The last link of a hoist's load chain hangs on this pin, in a yoke made of two halves that carries the bottom hook. The yoke is 28 mm thick along the pin, with a 7.2 mm hole through it and a flat boss of 13 mm diameter at each end. A slot 7 mm wide in the middle takes the link, which is of 6 mm wire and may be as little as 7.2 mm wide inside. The pin must also hold the halves together there, and come out with hand tools when the chain is renewed. It must stay straight at the proof load of 11.0 kN and must not break at 29.4 kN. The hoist is used outdoors, and 20,000 are made a year.

The narrowest link sets the thickness: 7.1 mm passes through 7.2 mm with 0.1 mm of play. Strength then has to come from the steel. Taking the yoke to bear 2 mm in from the slot, and the link 1.5 mm to each side of the middle, the proof load bends the pin with 5,520 N × 4 mm / 35 mm³ = 630 MPa. Alloy steel 42CrMo4 hardened to class 10.9 yields at about 940 MPa. At 29.4 kN the shear is 370 MPa, but the pin will bend, so that case has to be tested.

It is made as a bolt, so it also clamps the yoke. An 11 mm head with a 5 mm hexagon socket fits one boss. The full shank runs 24.5 mm, well past the slot, and only then steps down to M6, so no thread lies under the link. The thread stands 8.5 mm out of the yoke for a lock nut. Heading and thread rolling suit this shape and volume.

The model, in CadQuery:

```python
"""Chain pin."""

import math

import cadquery as cq

BLOCK_T = 24
CHAIN_PIN_D = 7.2  # the least inner width of a 6 x 18 link to EN 818-7; the pin's play comes off its shank

BLOCK_GRIP = BLOCK_T + 4
CHAIN_PIN_HEAD, CHAIN_PIN_THREAD, CHAIN_PIN_SOCKET = 4, 6, 5

r = CHAIN_PIN_D / 2 - 0.05
chain_pin_profile = [
    (0, -BLOCK_GRIP - 8.5),
    (CHAIN_PIN_THREAD / 2 - 0.5, -BLOCK_GRIP - 8.5),
    (CHAIN_PIN_THREAD / 2, -BLOCK_GRIP - 8),
    (CHAIN_PIN_THREAD / 2, 2.5 - BLOCK_GRIP),
    (r, 3.5 - BLOCK_GRIP),
    (r, 0),
    (5.5, 0),
    (5.5, CHAIN_PIN_HEAD - 0.5),
    (5, CHAIN_PIN_HEAD),
    (0, CHAIN_PIN_HEAD),
]

socket = (
    cq.Workplane("XY", origin=(0, 0, CHAIN_PIN_HEAD - 3))
    .polygon(6, CHAIN_PIN_SOCKET / math.cos(math.pi / 6))
    .extrude(3)
)

pin = (
    cq.Workplane("XZ")
    .polyline(chain_pin_profile)
    .close()
    .revolve(360, (0, 0), (0, 1))
    .cut(socket)
)

result = pin
```
